Near the front of the robot's chest, two upright plates need tying together at one more point. Their inner faces are 168 mm apart. Each plate is 8 mm thick and has a 3.4 mm hole for an M3 screw, which comes in from outside; the holes face each other.

A fixed tube, 28 mm across, runs parallel to your part, with its centre 23.4 mm from the line of the holes. Don't touch it.

The big loads pass through other cross members. Yours only has to keep the distance and stand the clamping force of its screws, about 1 kN. It is visible, indoors, and we need 10 a year.

With only clamping force to carry, a plain round bar will do. I saw it from drawn 6061 at 168 mm, and drill and tap both ends M3.

The diameter comes from the ends, not from the length. At 8 mm there are 2.5 mm of metal round the thread. The face that bears on the upright is 50 − 9 = 41 mm², so 1 kN presses on it with 24 MPa. It also leaves more than 5 mm to the neighbouring tube.

M3 x 16 screws pass the 8 mm plate and reach 8 mm into the bar. That is over two and a half diameters of thread, which suits aluminium. A drilling jig keeps the holes on centre. The bar is anodised to match the parts around it.

The model, in CadQuery:

```python
"""Tie rod."""

import math
import cadquery as cq

PITCH = 0.5
UPRIGHT_X = (84, 92)
TIE_D = 8
SCREW_D = 3
SCREW_LENGTH = 16


def tapped_hole(d, length, head):
    """Blind holes run on past the screw's tip and end in the drill's point."""
    r, core = d / 2, (d - PITCH) / 2
    mouth = UPRIGHT_X[0] + 0.5
    thread = head - length - 2 * PITCH
    floor = thread - 2 * PITCH
    tip = floor - core / math.tan(math.radians(70))
    return (
        cq.Workplane("XZ")
        .polyline([(0, mouth), (r, mouth), (r, thread), (core, thread), (core, floor), (0, tip)])
        .close()
        .revolve(360, (0, 0), (0, 1))
    )


hole = tapped_hole(SCREW_D, SCREW_LENGTH, UPRIGHT_X[1])

result = (
    cq.Workplane("XY")
    .circle(TIE_D / 2)
    .extrude(UPRIGHT_X[0], both=True)
    .cut(hole)
    .cut(hole.mirror("XY"))
)
```
